When someone grinds a flat face on a 100 mm wide belt, the belt drags the work forward, and this part has to hold it. It sits on the rear edge of a 5 mm roof plate. Taking the roof's top face as datum, the belt's surface runs 19.5 mm below. A lid 144 mm wide, level with the roof, covers the belt when it isn't used, and the gap under the lid's front end must be closed as well. The drag reaches 250 N for a moment. Sparks and grit hit the part all day; 400 a year are made.

The stop must come close to the belt, or thin work and fingers are drawn under it. Its lower edge lies 17 mm below the roof, 2.5 mm above the belt. Upward it stands 36 mm over the roof, so work has a 53 mm face to lean on.

Two widths do two jobs. Below the roof it is 144 mm wide and fills the lid's front end. Above, 120 mm is enough, 10 mm more than the belt on each side. I cut it from 6 mm S235 by laser. With 250 N at the upper edge, 250 x 36 / (120 x 6² / 6) gives 12.5 MPa at the roof. The corners are rounded to 2 mm because hands come near them.

CAD program (FreeCAD, mm):

```python
"""Work stop."""

import FreeCAD as App
import Part
from FreeCAD import Vector

WORK_STOP_W, WORK_STOP_T, WORK_STOP_Z = 120, 6, (-17, 36)
LID_W = 144


def about(width):
    return -width / 2, width / 2


def prism(u, v, length, radius):
    """A plate over u in x and v in z, from y = 0 to length, with rounded corners."""
    plate = Part.makeBox(u[1] - u[0], length, v[1] - v[0], Vector(u[0], 0, v[0]))
    corners = [e for e in plate.Edges if abs(e.Vertexes[0].Y - e.Vertexes[1].Y) > 1e-6]
    return plate.makeFillet(radius, corners)


stop = prism(about(WORK_STOP_W), WORK_STOP_Z, WORK_STOP_T, 2)
stop = stop.fuse(prism(about(LID_W), (WORK_STOP_Z[0], 0), WORK_STOP_T, 2))  # closes the lid's front end

result = stop.removeSplitter()
Part.show(result)
```
